Two ball guide blocks carry one side of a sliding beam, and this wall holds them in line and ties together the plates above and below; it is the reference from which the whole housing is squared. Taking x from the housing's middle and v up from the rail's centreline, the blocks sit at x = ±61.5, each 34 mm wide and 61.4 mm long over its end caps, with M4 threads 5 mm deep on a 26 mm square; their mounting faces are 10 mm inside the housing's outer face. Plates lie at v = -32 and v = 58 with M5 screws at x = ±25, ±55 and ±90 and slots for 5 mm dowels at x = ±72 above and ±40 below, a mounting plate closes the end at x = -100 with M5 screws at v = -9.5 and 35.5, a 12 mm grease nozzle must reach each block from its nearer end, and each block brings up to about 0.7 kN (300 walls a year).

Alignment decides this part, not strength. It is a 200 x 90 x 12 mm plate of 6061-T6, milled and then anodised.

Each block lies in a seat 2 mm deep, whose lower edge is a shoulder that the block is pushed against. The seat is 35 mm wide, so the block touches that one side only, and 68 mm long, so the cutter's 3.5 mm corners stay clear of the end caps. From outside, M4 heads sink 4.1 mm, which leaves 5.9 mm under the head; an M4 x 10 then has 4.1 mm of thread in the block.

The long edges take M5 threads and reamed 5 mm dowel holes, at x = ±72 above and ±40 below, so the wall can't be fitted upside down. At each end a channel 14 mm wide lets the nozzle in. Eight M6 holes are left free for customers' fittings.

The part in build123d (millimetres):

```python
"""Inner wall."""

from math import radians, tan
from build123d import *

PITCH = {3: 0.5, 4: 0.7, 5: 0.8, 6: 1, 8: 1.25, 10: 1.5}
TAP_DRILL = {3: 2.5, 4: 3.3, 5: 4.2, 6: 5, 8: 6.8, 10: 8.5}
CLEARANCE = {3: 3.4, 4: 4.5, 5: 5.5, 6: 6.6, 8: 9}
DRILL_POINT = 118
TAP_RUN_OUT = 2  # pitches of drilled hole under a blind thread
REAM_RUN_OUT = 0.5
REAM_STOCK = 0.2
EDGE = 0.5  # chamfer on the plates' edges
LEAD_IN = 0.5
AXIS_Z = 60
BEAM_W = 50
RAIL_SEAT = 1
GUIDE_H = 28
BLOCK_W = 34
BLOCK_HOLES = 26
BLOCK_SCREW = (4, 10)
BLOCK_SINK = (7.5, 4.1)
BLOCK_SPAN = 123
NOZZLE_WAY = 14  # room in walls and mounting plate for a grease nozzle of up to 12
RAIL_Y = BEAM_W / 2 - RAIL_SEAT
BLOCK_XS = (-BLOCK_SPAN / 2, BLOCK_SPAN / 2)
BOX_L = 200
BOX_W = 124
BOX_H = 110
BOX_Z = 18
PLATE_T = 10
WALL_T = 12
PLATE_SCREW = (5, 16)
PLATE_THREAD_DEEP = 13
INNER_SCREW_XS = (-90, -55, -25, 25, 55, 90)
WALL_DOWEL = (5, 12)  # they place the plates above and below on this wall
WALL_DOWEL_XS = {1: (-72, 72), -1: (-40, 40)}  # upper and lower edge: the wall fits one way up only
WALL_DOWEL_DEEP = 7.5
BLOCK_SEAT = (68, 35)
SEAT_R = 3.5
WALL_SPARES = [(15, 21), (26, 26), (86, 26), (95, 21)]  # from the wall's middle and the rail, mirrored
WALL_SPARE_THREAD = 6
MOUTH_SPAN = 45
WALL_H = BOX_H - 2 * PLATE_T
WALL_Y = (BOX_W - WALL_T) / 2
WALL_Z = BOX_Z + BOX_H / 2
GUIDE_V = AXIS_Z - WALL_Z  # the rail from the wall's middle
BLOCK_SEAT_DEEP = RAIL_Y + GUIDE_H - (WALL_Y - WALL_T / 2)
DATUM_SEAT_V = GUIDE_V + (BLOCK_SEAT[1] - BLOCK_W) / 2  # the seat's lower edge meets the block's side, the upper one stands 1 off
ON = (Align.CENTER, Align.CENTER, Align.MIN)


def corners(length, width, x=0, y=0):
    return [(x + i * length / 2, y + j * width / 2) for i, j in ((-1, -1), (1, -1), (1, 1), (-1, 1))]


BLOCK_SCREWS = [p for x in BLOCK_XS for p in corners(BLOCK_HOLES, BLOCK_HOLES, x, GUIDE_V)]
WALL_SPARE_HOLES = sorted((side * x, GUIDE_V + v) for x, v in WALL_SPARES for side in (-1, 1))
MOUTH_VS = (-MOUTH_SPAN / 2, MOUTH_SPAN / 2)
NOZZLE_WAYS = [(side * BOX_L / 2, GUIDE_V) for side in (-1, 1)]


def facing(way, points):
    """Places on a face that looks the given way."""
    return [Plane(p, z_dir=way).location for p in points]


def level(z, points):
    return [(x, y, z) for x, y in points]


def point_length(d):
    return d / 2 / tan(radians(DRILL_POINT / 2))


def turned(outline):
    """A solid of revolution about z, from (radius, height) corners."""
    with BuildPart() as part:
        with BuildSketch(Plane.XZ):
            Polygon(*outline, align=None)
        revolve(axis=Axis.Z)
    return part.part


def blind_hole(d, deep, drill, drilled, lead_in=0):
    mouth = [(d / 2 + lead_in, 0), (d / 2, -lead_in)] if lead_in else [(d / 2, 0)]
    return turned([(0, 0), *mouth, (d / 2, -deep), (drill / 2, -deep), (drill / 2, -drilled), (0, -drilled - point_length(drill))])


def tapped_hole(d, deep):
    return blind_hole(d, deep, TAP_DRILL[d], deep + TAP_RUN_OUT * PITCH[d])


def dowel_hole(d, deep):
    return blind_hole(d, deep, d - REAM_STOCK, deep + REAM_RUN_OUT, LEAD_IN)


def wall(screw_xs, seat_v):
    """The wall without its dowel holes. The guide blocks' side lies on z = 0, and y points up from the wall's middle, 13 above the rail's centreline: y is the brief's v less 13, and seat_v and MOUTH_VS are already in y."""
    with BuildPart() as plate:
        Box(BOX_L, WALL_H, WALL_T, align=ON)
        chamfer(plate.edges().filter_by(Plane.XY), EDGE)
        with BuildSketch():
            with Locations([(x, seat_v) for x in BLOCK_XS]):
                RectangleRounded(*BLOCK_SEAT, SEAT_R)
            with Locations(NOZZLE_WAYS):
                RectangleRounded(2 * NOZZLE_WAY, NOZZLE_WAY, SEAT_R)
        extrude(amount=BLOCK_SEAT_DEEP, mode=Mode.SUBTRACT)
        with Locations(level(WALL_T, BLOCK_SCREWS)):
            CounterBoreHole(CLEARANCE[BLOCK_SCREW[0]] / 2, BLOCK_SINK[0] / 2, BLOCK_SINK[1])
        with Locations(WALL_SPARE_HOLES):
            Hole(WALL_SPARE_THREAD / 2)
        for side in (-1, 1):
            with Locations(facing((0, side, 0), [(x, side * WALL_H / 2, WALL_T / 2) for x in screw_xs])):
                add(tapped_hole(PLATE_SCREW[0], PLATE_THREAD_DEEP), mode=Mode.SUBTRACT)
        with Locations(facing((-1, 0, 0), [(-BOX_L / 2, v, WALL_T / 2) for v in MOUTH_VS]) + facing((1, 0, 0), [(BOX_L / 2, v, WALL_T / 2) for v in MOUTH_VS])):
            add(tapped_hole(PLATE_SCREW[0], PLATE_THREAD_DEEP), mode=Mode.SUBTRACT)
    return plate.part


with BuildPart() as plate:
    add(wall(INNER_SCREW_XS, DATUM_SEAT_V))
    for side in (-1, 1):
        with Locations(facing((0, side, 0), [(x, side * WALL_H / 2, WALL_T / 2) for x in WALL_DOWEL_XS[side]])):
            add(dowel_hole(WALL_DOWEL[0], WALL_DOWEL_DEEP), mode=Mode.SUBTRACT)

result = plate.part
```
